In the small sighting telescope that centres a surveying instrument over a ground mark, this part carries the cross-hair and the eyepiece, and slides to focus. It must not turn.

Distances are from the mouth of the guide bore, outward positive, at the inner end of travel.

- Guide: 10 mm reamed bore in brass, 31 mm deep.
- Travel: 4.5 mm outward. A fixed 2 mm dowel at -3 reaches to 4 mm from the axis, and should stop it both ways.
- A 4 N spring plunger presses opposite the dowel.
- A captive ring nut drives it: thread M13 x 1 from 0 to 11.5, then a plain 13.6 mm bore to 16.5.
- Cross-hair: brass ring 7 x 4 mm, inner face at 11.5, to be set sideways by 0.3 mm from outside.
- Eyepiece ring: internal thread M12 x 0.75 from 17 to 24.5.
- At least 5 mm clear for the light.
- 3,000 a year.

Everything lies on one axis, so the tube is turned from bar in one piece. Brass C360 expands like the bore it slides in, which keeps the 0.03 mm of clearance the same in heat and frost.

The sliding part is 9.97 mm across and 32 mm long, and 30 mm of it is in the bore at the inner end. Loose, it could tip by 0.03/30, or 1 mrad; the plunger holds it to one side.

A milled keyway, 2.05 mm wide, runs over the dowel. Its length of 6.55 mm gives the 4.5 mm of travel and both stops. Its floor leaves 0.9 mm over the 6 mm bore.

The M13 thread is 6 mm long, and 5 mm still engage with the tube fully out. Behind it the outside drops to 11 mm, where four M2 screws reach the cross-hair's ring in a 7.6 mm seat. An M12 x 0.75 thread at the end takes the eyepiece.

The model, in FreeCAD:

```python
"""Draw tube, drawn at the inner end of its travel. z runs outward, and the mouth of the guide bore is at z = 90; the dowel is on the +y side."""

import math
import FreeCAD as App
import Part
from FreeCAD import Vector


def polar(radius, degrees, z=0):
    return Vector(radius * math.cos(math.radians(degrees)), radius * math.sin(math.radians(degrees)), z)


def around(first, count):
    return [first + 360 * k / count for k in range(count)]


def lathe(points):
    """Revolves a section of points (diameter, z) about z."""
    corners = [Vector(d / 2, 0, z) for d, z in points]
    face = Part.Face(Part.makePolygon(corners + corners[:1]))
    return face.revolve(Vector(0, 0, 0), Vector(0, 0, 1), 360)


PLUMMET_RETICLE_AT = 101.5
EYE_NUT_THREAD = 12
DRAW_D, DRAW_FROM, DRAW_TRAVEL, DRAW_THREAD, DRAW_KEY_AT, DRAW_KEY_R, DRAW_KEY_W = 10, 60, 4.5, 13, 87, 4, 2.05
DRAW_NUT_TO = 106.5
DRAW_TO = 112.5
edge = 0.3  # lead-in on the corners

outside = [
    (DRAW_D - 0.03 - 2 * edge, DRAW_FROM),
    (DRAW_D - 0.03, DRAW_FROM + edge),
    (DRAW_D - 0.03, 92),
    (DRAW_THREAD - 2 * edge, 92),
    (DRAW_THREAD, 92 + edge),
    (DRAW_THREAD, 98),
    (11, 98),
    (11, 105.3),
    (DRAW_THREAD, 105.3),
    (DRAW_THREAD, DRAW_NUT_TO),
    (10.8, DRAW_NUT_TO),
    (10.8, 107.8),
    (EYE_NUT_THREAD, 107.8),
    (EYE_NUT_THREAD, DRAW_TO - edge),
    (EYE_NUT_THREAD - 2 * edge, DRAW_TO),
]
inside = [
    (6 + 2 * edge, DRAW_FROM),
    (6, DRAW_FROM + edge),
    (6, PLUMMET_RETICLE_AT - edge),
    (6 + 2 * edge, PLUMMET_RETICLE_AT),
    (7.6, PLUMMET_RETICLE_AT),
    (7.6, DRAW_TO - edge),
    (7.6 + 2 * edge, DRAW_TO),
]
tube = lathe(outside + inside[::-1])

# keyway on the +y side
half = DRAW_KEY_W / 2
floor = DRAW_KEY_R - 0.1
low, high = DRAW_KEY_AT - DRAW_TRAVEL, DRAW_KEY_AT
a, b = Vector(-half, floor, low), Vector(half, floor, low)
c, d = Vector(half, floor, high), Vector(-half, floor, high)
keyway = Part.Face(Part.Wire([
    Part.Arc(a, Vector(0, floor, low - half), b).toShape(),
    Part.LineSegment(b, c).toShape(),
    Part.Arc(c, Vector(0, floor, high + half), d).toShape(),
    Part.LineSegment(d, a).toShape(),
])).extrude(Vector(0, DRAW_D - floor, 0))

# M2 holes through the wall
DRAW_TUBE_HOLES = [Part.makeCylinder(1, 3, polar(6, angle, PLUMMET_RETICLE_AT + 2.2), -polar(1, angle)) for angle in around(0, 4)]

result = tube.cut([keyway] + DRAW_TUBE_HOLES)
Part.show(result)
```
